Design the removable lower rear wall of a mobile robot. Behind it a battery sled slides out, and on it the robot charges. Heights are from the body's lower edge, x from the centre.

- Body: 360 wide, M4 threads at x ±168, heights 25 and 155. The next panel starts at 178.
- Sled: M4 threads at x ±50, height 12. The wall keeps the sled in place.
- Charging block outside, 130 × 56, centred at height 50, with M4 screws from outside at x ±56. Its terminals reach inward within 80 × 48. A dock presses it with 20 N.
- Dock sensor inside at height 92: two 10 mm eyes at x ±10, M3 threads at x ±25.
- Two upright frame legs inside, 38 wide, centred at x ±123, 0.3 mm from the wall over its whole height.
- At least 3,000 mm² of air openings, none wider than 5 mm.
- Indoor use with disinfectant mist; 500 a year.

A flat plate does all of this. At 500 a year, laser-cut 1.5 mm steel needs no tool, and powder coat protects it. It measures 360 by 177, which leaves 1 mm to the panel above.

The opening for the terminals is 84 by 52, so they clear the steel however they turn. The charging block covers it, with 2 mm to spare above and below and 23 at each side. M4 clinch nuts at x ±56 hold the block, so it can be changed from outside.

The sensor looks through two 12 mm holes, 1 mm clear all round its eyes. Fifteen slots of 60 by 4 have about 3,500 mm². The frame legs cover the last 6 mm of ten of them, which leaves about 3,300 mm² of air.

Four screws go to the body, and two more at height 12 tie the sled to the door. The outer edges are broken by 0.3, as hands hold them when the door is off.

CAD program (FreeCAD, mm):

```python
"""Battery door, seen from inside: y is the height from the body's lower edge, and z = 0 is the outer face."""

import FreeCAD as App
import Part
from FreeCAD import Vector

SIDES = (1, -1)


def both(x, *ys):
    """Places at +x and -x, for each y."""
    return [(s * x, y) for s in SIDES for y in ys]


SKIN = 1.52
EDGE_BREAK = 0.3  # on edges that a hand meets; sheets that are too large to tumble get it by brushing in the flat
CLEAR = {3: 3.4, 4: 4.5, 5: 5.5, 6: 6.6}  # clearance holes, ISO 273 medium
CLINCH = {3: (4.2, 6.3, 1.5), 4: (5.4, 7.9, 2), 5: (6.4, 8.7, 2), 6: (8.7, 11, 4)}  # self-clinching nuts: hole, body, height
BASE_W = 360
DOOR_H = 177
DOOR_SCREWS = both(168, 25, DOOR_H - 22)
SLED_HOLES = both(50, 12)
CHARGE_Z = 50
DOCK_Z = 92
DOCK_EYES = both(10, 0)
DOCK_HOLES = both(25, 0)
CHARGE_BLOCK, CONTACT = (130, 56, 4.76), (80, 16)
CHARGE_HOLES = both(56, 0)


def slab(w, l, z0, z1, r, at=(0, 0)):
    """A rectangle with corners of radius r, extruded from z0 to z1."""
    box = Part.makeBox(w, l, z1 - z0, Vector(at[0] - w / 2, at[1] - l / 2, z0))
    corners = [e for e in box.Edges if abs(e.CenterOfMass.z - (z0 + z1) / 2) < 0.01]
    return box.makeFillet(r, corners)


def posts(d, z0, z1, places):
    """Round posts from z0 to z1."""
    return [Part.makeCylinder(d / 2, z1 - z0, Vector(x, y, z0)) for x, y in places]


def slot(w, d, z0, z1, at):
    """A slot along x with round ends, w long overall and d wide, from z0 to z1."""
    x, y = at
    r = d / 2
    c = w / 2 - r
    a, b = Vector(x - c, y - r, z0), Vector(x + c, y - r, z0)
    e, f = Vector(x + c, y + r, z0), Vector(x - c, y + r, z0)
    outline = Part.Wire([
        Part.LineSegment(a, b).toShape(),
        Part.Arc(b, Vector(x + w / 2, y, z0), e).toShape(),
        Part.LineSegment(e, f).toShape(),
        Part.Arc(f, Vector(x - w / 2, y, z0), a).toShape(),
    ])
    return Part.Face(outline).extrude(Vector(0, 0, z1 - z0))


def break_edges(sheet, t, size):
    """Chamfers the cut edges on both faces of a sheet that is t thick."""
    return sheet.makeChamfer(size, [e for e in sheet.Edges if abs(e.CenterOfMass.z - t / 2) > t / 4])


door = slab(BASE_W, DOOR_H, 0, SKIN, 1, (0, DOOR_H / 2))
openings = posts(12, 0, SKIN, [(x, DOCK_Z) for x, _ in DOCK_EYES])
openings.append(slab(CONTACT[0] + 4, CHARGE_BLOCK[1] - 4, 0, SKIN, 4, (0, CHARGE_Z)))  # clear of the terminals, however they turn
openings += [slot(60, 4, 0, SKIN, (80 * i, 132 + 10 * j)) for i in range(-1, 2) for j in range(-2, 3)]
door = break_edges(door.cut(openings), SKIN, EDGE_BREAK)

holes = posts(CLEAR[4], 0, SKIN, DOOR_SCREWS + SLED_HOLES)
holes += posts(CLEAR[3], 0, SKIN, [(x, DOCK_Z) for x, _ in DOCK_HOLES])
holes += posts(CLINCH[4][0], 0, SKIN, [(x, CHARGE_Z) for x, _ in CHARGE_HOLES])

result = door.cut(holes)
Part.show(result)
```
